A washable pad is stretched over this part, which the customer pushes onto a window robot's turning disc and pulls off by hand. On the disc's axis, z is mm above the glass. The disc's flat rim, 97 to 100.4 across with its outer edge chamfered by 0.5, comes down at z 7 and must seal there. Its flange is 103.2 across, z 14.4 to 15, with a top that rises inward at 40 degrees and a lead-in cone below. Inside the rim hang 60 pointed dogs, 2.3 wide, from radius 46.6 outward, tips at z 7.3. The pad's pocket is 130 across unstretched, z 5 to 12; its hem closes to 113. The robot's floor is at z 20. Air must pass through the middle. Torque reaches 1.7 N m, and suction pulls with 26 N when the robot is lifted off. Wet. 120,000 a year.

It must drive hard yet come off by hand, so I keep torque and retention apart. Sixty pointed dogs mesh with the disc's, from any angle within 3 degrees. At a radius of about 47 mm they share 1.7 / 0.047 = 36 N.

Four fingers snap over the flange with barbs that catch by 0.55 mm. On the 40 degree slope they should let go at about 35 N: ABS fingers would at 30 N, and acetal is about a sixth stiffer. That is only 9 N above the suction, so it needs a test. Bending 0.55 mm over 8.5 mm at 1.5 mm thick strains a finger by about 1.7%. ABS bears that once, at a limit of some 1.8%, but a snap that is worked again and again should stay within 60% of it, or 1.1%. So the ring is moulded in acetal, which bears 2 to 3% again and again. The model below has the finished sizes, and the mould is cut larger for acetal's shrinkage of about 2%. The disc is acetal too, and acetal can squeak and wear on itself, so the pull-off test must be made with both parts in acetal, and repeated to show the wear. Four low walls between the fingers centre the disc with 0.15 mm of play.

The ring, an acetal moulding, is 133 mm outside, which stretches the pocket by 3 mm, and 91 mm inside for the air. Its floor is 2 mm thick. Four side cores reach in under the barbs through windows that stop short of the sealing land.

CAD program (build123d, mm):

```python
"""Pad ring. The pad is stretched over it. Four fingers snap over the disc's flange and four walls centre it.
Its pointed dogs turn it into mesh from any angle, by 3 degrees at most"""

import math
from build123d import *

DRAFT = 1.0
CORNER_R = 1.0
RIB = 1.2
PLATE = 2.0
DISC_R = 51.6
DISC_FLANGE_Z = (14.4, 15.0)
DISC_RIM_R = (48.5, 50.2)
LEAD_IN_Z, RELEASE_ANGLE = 12.2, 40.0
RING_Z, RING_R, RING_OPENING_R, RING_TOP, HEM_R = 5.0, 66.5, 45.5, 12.0, 56.5
RING_SEAT = RING_Z + PLATE
FINGERS = 4
FINGER_W = 12.0
FINGER_WINDOW = 6.6
FINGER_TOP = 18.6
BARB = 0.55  # strains a finger by 1.7% at each pad change, so the ring is acetal
RING_PLAY = 0.15
FINGER_ROOT_R = 0.6  # the disc's rim is chamfered to clear it
DOGS = 60
DOG_W = 2.3
DOG_POINT = 1.7
RING_DOG_Z = 12.2
CUT, KEEP = Mode.SUBTRACT, Mode.INTERSECT


def slope(degrees):
    return math.tan(math.radians(degrees))


def rib(a, b, z0, z1, thick=RIB, draft=0.6):
    """A drafted rib from a to b that is rooted at z0."""
    along = (Vector(*b) - Vector(*a)).normalized()
    across, thin = Vector(-along.Y, along.X), abs(z1 - z0) * slope(draft)
    ends = lambda z, less: Wire.make_polygon([Vector(*p, z) + along * (e * less) + across * (s * (thick / 2 - less)) for p, e, s in ((a, 1, -1), (b, -1, -1), (b, -1, 1), (a, 1, 1))])
    return Solid.make_loft([ends(z0, 0), ends(z1, thin)], ruled=True)


def edges_at(part, z):
    """The edges that lie in that level."""
    return [e for e in part.edges() if all(abs((e @ t).Z - z) < 0.01 for t in (0, 0.3, 0.5, 1))]


def off_axis(edge):
    """How far an edge's middle lies from the z axis."""
    middle = edge @ 0.5
    return math.hypot(middle.X, middle.Y)


def turned(profile):
    """A solid of revolution about z from (radius, z) corners."""
    return Solid.revolve(Face(Wire.make_polygon([(r, 0, z) for r, z in profile])), 360, Axis.Z)


def dogs(root_z, point_z, band, turn):
    """A crown of pointed teeth, trimmed to that (radius, z) section."""
    way, half = math.copysign(1, point_z - root_z), DOG_W / 2
    shoulder = point_z - way * DOG_POINT
    foot = half + abs(shoulder - root_z) * slope(0.5)
    with BuildPart() as tooth:
        with BuildSketch(Plane.YZ.offset(RING_OPENING_R - 1)):
            Polygon(*[(-foot, root_z), (foot, root_z), (half, shoulder), (0, point_z), (-half, shoulder)][:: int(way)], align=None)
        extrude(amount=6)
        add(turned(band).rotate(Axis.Z, 180), mode=KEEP)
    return [tooth.part.rotate(Axis.Z, turn + k * 360 / DOGS) for k in range(DOGS)]


def flange_z(r):
    """The height of the ramp on top of the disc's flange, which draws the ring up to its seat, and lets it go at about 35 N."""
    return DISC_FLANGE_Z[1] + (DISC_R - r) * slope(RELEASE_ANGLE)


def finger_window(reach=RING_R + 1):
    """The way of a side core through the ring's rim and a finger, under its barb. It leaves the sealing land whole."""
    tip = DISC_R - BARB
    start, top = tip - 0.4, flange_z(tip) + 0.01
    with BuildPart() as part:
        for x in (start, reach):
            more = (x - start) * slope(DRAFT)
            with BuildSketch(Plane.YZ.offset(x)), Locations((0, RING_SEAT)):
                Rectangle(FINGER_WINDOW + 2 * more, top - RING_SEAT + more, align=(Align.CENTER, Align.MIN))
        loft(ruled=True)
    return part.part


r, tip, wall = DISC_R + RING_PLAY, DISC_R - BARB, DISC_RIM_R[1] + RING_PLAY
catch, reach = flange_z(tip), ((RING_OPENING_R, 0), (RING_R, 0))
with BuildPart() as part:
    with BuildSketch(Plane.XZ):
        Polygon((RING_OPENING_R, RING_Z), (RING_R, RING_Z), (RING_R - 0.15, RING_TOP), (RING_R - 1.7, RING_TOP), (RING_R - 1.85, RING_SEAT), (RING_OPENING_R, RING_SEAT), align=None)
    revolve()
    fillet(max(edges_at(part, RING_SEAT), key=lambda e: e.length), CORNER_R)
    with BuildPart():
        add(turned([(wall, RING_SEAT), (wall + 1.6, RING_SEAT), (wall + 1.5, LEAD_IN_Z + 0.6), (wall + 0.9, LEAD_IN_Z + 0.6), (wall + 0.05, LEAD_IN_Z - 1)]))
        with PolarLocations(0, FINGERS):
            add(rib(*reach, FINGER_TOP, RING_Z, FINGER_W + 5, DRAFT), mode=CUT)
    finger = turned([(r, RING_SEAT), (r + 1.5, RING_SEAT), (r + 1.25, FINGER_TOP), (r + 0.6, FINGER_TOP), (r + 0.15, FINGER_TOP - 1)]) & rib(*reach, RING_SEAT, FINGER_TOP, FINGER_W, DRAFT)
    barb = turned([(tip, catch), (r + 0.6, catch), (r + 0.6, FINGER_TOP), (tip + 0.02, catch + 0.6)]) & rib(*reach, catch, FINGER_TOP, FINGER_WINDOW - 0.2, DRAFT)
    with PolarLocations(0, FINGERS):
        add([finger, barb])
    fillet([e for e in edges_at(part, RING_SEAT) if DISC_RIM_R[1] < off_axis(e) < HEM_R], FINGER_ROOT_R)  # fingers and centring walls
    with PolarLocations(0, FINGERS):
        add(finger_window(), mode=CUT)
    out = DISC_RIM_R[0] - 0.3
    add(dogs(RING_SEAT, RING_DOG_Z, [(RING_OPENING_R + 0.2, RING_SEAT), (out, RING_SEAT), (out - 0.05, RING_DOG_Z - DOG_POINT), (out - 0.8, RING_DOG_Z + 0.1), (RING_OPENING_R + 0.3, RING_DOG_Z + 0.1)], 180 / DOGS))

result = part.part
```
